In a pneumatic gripper, this piece turns the piston's vertical stroke into the opening and closing of two jaws. Datum: centre of its underside, jaws closed, z up along the rod.
- Jaws, one each side: slanted T-slots at 45 degrees, rising outward. The lips' loaded face passes x ±16 at z 0. Lips 4 mm thick, gap between them 6.2 mm; slot behind them 5.04 x 12.4 mm, corners R1.
- Housing: roof at z 11.5, cover at z -13.5; below z -3.5 the slot in which the piece enters and travels is only 20.6 mm wide; two upright ways 11.96 mm thick, 48 mm across, corners R4.5, to take side load when one finger touches first.
- Rod seal for 14 mm.
- Piston: 14 mm seat, 2.5 mm deep, its floor at z 34.5; held by an M6 screw.
- Pull 2.25 kN, push 2.37 kN, stroke 13 mm, greased sliding for millions of cycles.
- The wings must find the loose jaws' slots at assembly.
- 400 a year.

Wings and lugs slide under load and the rod runs in its seal, which calls for a hard skin on a tough core. The piece is milled from 16MnCr5 while soft, case hardened and ground; the rod is also chromed for its seal. Wings and rod are one piece, so no joint between them has to carry the pull.

Each wing is 12 mm wide and 5 mm thick, on a 5 mm web. Half the pull, 1,123 N, gives 1,590 N square to a 45 degree face. The web has 5 x 15.6 = 78 mm² there, so it sees about 20 MPa. When one finger touches first, its wing takes the whole pull, 2,246 N: 3,180 N square to the face and about 41 MPa, still little for this steel. Roots are rounded R0.5. Chamfers of 0.8 mm lead the wings into the jaws and clear the slots' R1 corners.

Two lugs, 11.91 mm thick and 39 mm across, run in the ways with 0.05 mm of play. They bear on the flat walls only, clear of the rounded corners. The rod ends in a 30 degree lead-in, so that it passes the seal's lips without cutting them.

The part in FreeCAD (millimetres):

```python
"""Wedge hook. The origin lies in its underside."""

import math
import FreeCAD as App
import Part
from FreeCAD import Vector

M6 = (6, 1, 5)
STROKE = 13  # of the piston and of each jaw
SLOT_FLOOR = 26.5
ROOT_R = 0.5  # in the loaded corners of hardened pieces
WEDGE_ANGLE = 45  # between its wings and the rod
WEDGE_H, WEDGE_Z = 11, 15
WEDGE_L, HUB_W, WING_W, WEB_W = 64, 18, 12, 5
HOOK_X = 16  # where the closing face meets the wedge's underside
WING_T, LIP_T = 5, 4  # the wing, and the jaw's lips behind it
WING_EDGE = 0.8  # leads the wing into the jaw's slot and clears its radii
HUB_GAP = 0.8
ROD_D, ROD_PLAY, ROD_ROOT_R, ROD_THREAD = 14, 0.04, 1, 13
ROD_LEAD, ROD_LEAD_ANGLE = 1, 30
WAY_T = 12
WAY_W = 48
WAY_R = 4.5
LUG_T, LUG_W, LUG_H, LUG_R = WAY_T - 0.09, WAY_W - 2 * WAY_R, 9.5, 1  # 0.05 of play is left after hard anodising
PARTITION = 4
BORE_FLOOR = SLOT_FLOOR + PARTITION
PISTON_Z = BORE_FLOOR + STROKE
PISTON_RECESS = 3.5
ROD_SEAT = 2.5
ROD_L = PISTON_Z + PISTON_RECESS + ROD_SEAT - WEDGE_Z - WEDGE_H


def drilled(thread, depth):
    """Depth of the tap drill under a blind thread."""
    return depth + 2.5 * thread[1]


def tapped(shape, mouth, thread, depth):
    drill_r, drill_depth, point = thread[2] / 2, drilled(thread, depth), 0.3 * thread[2]
    shape = shape.cut(Part.makeCylinder(drill_r, drill_depth, mouth - Vector(0, 0, drill_depth)))
    shape = shape.cut(Part.makeCone(0, drill_r, point, mouth - Vector(0, 0, drill_depth + point)))
    return shape.cut(Part.makeCylinder(thread[0] / 2, depth, mouth - Vector(0, 0, depth)))


def hook_plane(z):
    """The closing face of the right wing, for a wedge whose underside is at z: x runs up the slope, z points inward."""
    return App.Placement(Vector(HOOK_X, 0, z), App.Rotation(Vector(0, 1, 0), WEDGE_ANGLE - 90))


def roots(shape, normal, height):
    return [
        e
        for f in shape.Faces
        if isinstance(f.Surface, Part.Plane)
        and abs(f.Surface.Axis.dot(normal)) > 0.999
        and abs(abs(f.CenterOfMass.dot(normal)) - height) < 0.01
        for w in f.Wires
        if not w.isSame(f.OuterWire)
        for e in w.Edges
    ]


hook, rod = hook_plane(0).toMatrix(), (ROD_D - ROD_PLAY) / 2

# Right half of the wedge
half = Part.makeBox(WEDGE_L / 2, HUB_W, WEDGE_H, Vector(0, -HUB_W / 2, 0))
outside = Part.makeBox(2 * WEDGE_L, 2 * HUB_W, WEDGE_L, Vector(-WEDGE_L, -HUB_W, -WING_T - WEDGE_L))
half = half.cut(outside.transformed(hook))
# Each flank: a groove for the jaw's lip, and the wing narrowed to fit the jaw's slot
for side in (-1, 1):
    y = side * (WEB_W + HUB_W) / 2 - HUB_W / 2
    groove = Part.makeBox(WEDGE_L, HUB_W, LIP_T + HUB_GAP, Vector(-WEDGE_L / 2, y, 0))
    groove = groove.makeFillet(ROOT_R, [e for e in groove.Edges if abs(e.Length - WEDGE_L) < 0.01])
    half = half.cut(groove.transformed(hook))
    y = side * (WING_W + HUB_W) / 2 - HUB_W / 2
    flank = Part.makeBox(WEDGE_L, HUB_W, 2 * WING_T, Vector(-WEDGE_L / 2, y, -2 * WING_T))
    half = half.cut(flank.transformed(hook))
half = half.removeSplitter()
wing_edges = [
    e for e in half.Edges
    if e.BoundBox.YLength < 0.01 and abs(abs(e.CenterOfMass.y) - WING_W / 2) < 0.01
]
half = half.makeChamfer(WING_EDGE, wing_edges)
wedge = half.fuse(half.mirror(Vector(0, 0, 0), Vector(1, 0, 0))).removeSplitter()

# Guide lugs
lugs = Part.makeBox(LUG_T, LUG_W, LUG_H, Vector(-LUG_T / 2, -LUG_W / 2, (WEDGE_H - LUG_H) / 2))
lugs = lugs.makeFillet(LUG_R, [e for e in lugs.Edges if abs(e.Length - LUG_W) < 0.01])
wedge = wedge.fuse(lugs).removeSplitter()
wedge = wedge.makeFillet(ROOT_R, roots(wedge, Vector(0, 1, 0), HUB_W / 2))

# Rod with its lead-in
wedge = wedge.fuse(Part.makeCylinder(rod, ROD_L - ROD_LEAD, Vector(0, 0, WEDGE_H)))
rod_tip = rod - ROD_LEAD * math.tan(math.radians(ROD_LEAD_ANGLE))
wedge = wedge.fuse(Part.makeCone(rod, rod_tip, ROD_LEAD, Vector(0, 0, WEDGE_H + ROD_L - ROD_LEAD)))
wedge = wedge.removeSplitter()
wedge = wedge.makeFillet(ROD_ROOT_R, roots(wedge, Vector(0, 0, 1), WEDGE_H))
wedge = tapped(wedge, Vector(0, 0, WEDGE_H + ROD_L), M6, ROD_THREAD)

result = wedge
Part.show(result)
```
